Hirers change a drone's batteries in the field, often in gloves, and nothing may get lost in the grass. Design the rear stop that keeps two packs in their cage and comes off by hand; 100 a year. It bears on two posts 8 mm wide and 33 mm high, 83 mm to either side of the middle, each with an M4 steel thread at mid-height. The packs end flush with the posts' faces and fill the space up to 76 mm on either side; foam at their far end presses them lightly rearward. Straps hold them in a hard landing, but when the aircraft is stood on its tail their 4.3 kg rests on this piece.

The piece is a bar across two posts. I cut it by laser from 2 mm 6061, 184 × 33 mm, so it covers the posts' full height and stands 5 mm past them at each end, where fingers can take hold.

Standing on its tail, the aircraft puts 42 N on the bar, spread over 152 mm between fixings 166 mm apart. That bends it with 42 N × 22.5 mm = 0.95 N m; over 22 mm³ this is 43 MPa. It would not stop the packs alone in a 10 g shock, so the straps must be closed.

Two 7.9 mm holes at the posts take press-in ferrules with captive M4 thumb screws, which stay on the bar when it comes off. A press fit needs a truer hole than the laser leaves, so these seats are drilled and reamed in a jig. Corners are rounded to 3 mm for the hand.

CAD program (CadQuery, mm):

```python
"""Battery gate, drawn flat: x from the middle, y up from the underside of the deck over the cage, which lies 35 mm above the posts' tops."""

import cadquery as cq

T = 2
HANGER_X = 83
STOP_Z = (-68, -35)
GATE_X = 92
GATE_Z = sum(STOP_Z) / 2
GATE_HOLE = 7.9
SIDES = (1, -1)

plate = (
    cq.Workplane("XY")
    .center(0, GATE_Z)
    .rect(2 * GATE_X, STOP_Z[1] - STOP_Z[0])
    .extrude(T)
    .edges("|Z")
    .fillet(3)
)
holes = (
    cq.Workplane("XY")
    .pushPoints([(side * HANGER_X, GATE_Z) for side in SIDES])
    .circle(GATE_HOLE / 2)
    .extrude(T)
)
gate = plate.cut(holes)

result = gate
```
